An actuator's hollow rod needs an eye at its front end, to take a 12 mm clevis pin (ISO 2341) across the rod. The machine's fork is 26 mm wide inside. Its cheeks have a radius of 14 mm about the pin, and its root lies 18 mm beyond the pin's centre.

The rod is 25 mm across, with an M22x1 thread 14 mm deep. When closed, its end stands 7 mm ahead of the actuator's fixed tube, which the cheeks must clear.

The eye also closes the inward stop. Exactly 12 mm inside the rod's end it must meet a brass ring, 20.6 mm across. From this ring a screw head, 13 mm across and 5.5 mm high, stands out towards the eye and must not be touched.

Loads are 5,000 N along the rod, either way, and an estimated 4,100 N on the stop. Outdoors, -20 to +55 °C; 4,000 a year.

Everything but the pin hole is round, so the eye is turned from C45 bar, cross-reamed and plated with zinc-nickel. At 25 mm across it continues the rod and leaves 0.5 mm a side in the fork.

Blackening is too little for outdoors: the C45 would rust, and the pin could seize in its hole. So the plating is 6 µm thick. It narrows the hole by 2 x 6 = 12 µm, and a hole reamed to 12 mm would then be too tight for a full 12 mm pin. Reamed to 12.02 mm, it keeps 12.008 mm. On the thread the plating adds 4 x 6 = 24 µm to the pitch diameter, within the 26 µm that tolerance 6g leaves free.

The pin's centre is 9 mm from the shoulder. With the rod's 7 mm that makes 16 mm, so the 14 mm cheeks clear the fixed tube by 2 mm. The eye ends 10 mm beyond the pin, well short of the fork's root.

Beside the hole the pull gives 5,000 / 202 mm² = 25 MPa. The 4 mm bridge beyond the hole, taken as a beam, sees 5,000 x 12 / 8 / 66 mm³ = 114 MPa, which C45 stands.

The spigot is 12 mm long, so its end is the stop's face. A hole 14 mm across and 7.5 mm deep clears the screw head and leaves a ring of 160 mm²: 4,100 / 160 = 26 MPa. A 2 mm relief behind the thread lets the shoulder seat.

CAD program (OpenSCAD, mm):

```openscad
// Eye.

$fn = 96;

FINE = 1;
RELIEF = 2;
ROD_D = 25;
EYE_L = 19;
EYE_HOLE = 12.02;  // as reamed: 0.006 of zinc-nickel all round leaves 12.008
EYE_HOLE_Z = 9;
EYE_CHAMFER = 1;
ROD_THREAD = 22;
SPIGOT_L = 12;
HEAD_ROOM_D = 14;
HEAD_ROOM_L = 7.5;

eps = 0.01;

module cross_hole(d, z) {
    translate([0, 0, z])
        rotate([0, 90, 0])
            cylinder(d = d, h = ROD_D + 2, center = true);
}

module threaded_eye(d) {
    relief_d = d - 1.5 * FINE;

    difference() {
        rotate_extrude()
            polygon([
                [0, -SPIGOT_L],
                [d / 2 - EYE_CHAMFER, -SPIGOT_L],
                [d / 2, -SPIGOT_L + EYE_CHAMFER],
                [d / 2, -RELIEF],
                [relief_d / 2, -RELIEF],
                [relief_d / 2, 0],
                [ROD_D / 2, 0],
                [ROD_D / 2, EYE_L - EYE_CHAMFER],
                [ROD_D / 2 - EYE_CHAMFER, EYE_L],
                [0, EYE_L]
            ]);
        cross_hole(EYE_HOLE, EYE_HOLE_Z);
    }
}

difference() {
    threaded_eye(ROD_THREAD);
    // clears the stop screw's head
    translate([0, 0, -SPIGOT_L - eps])
        cylinder(d = HEAD_ROOM_D, h = HEAD_ROOM_L + eps);
}
```
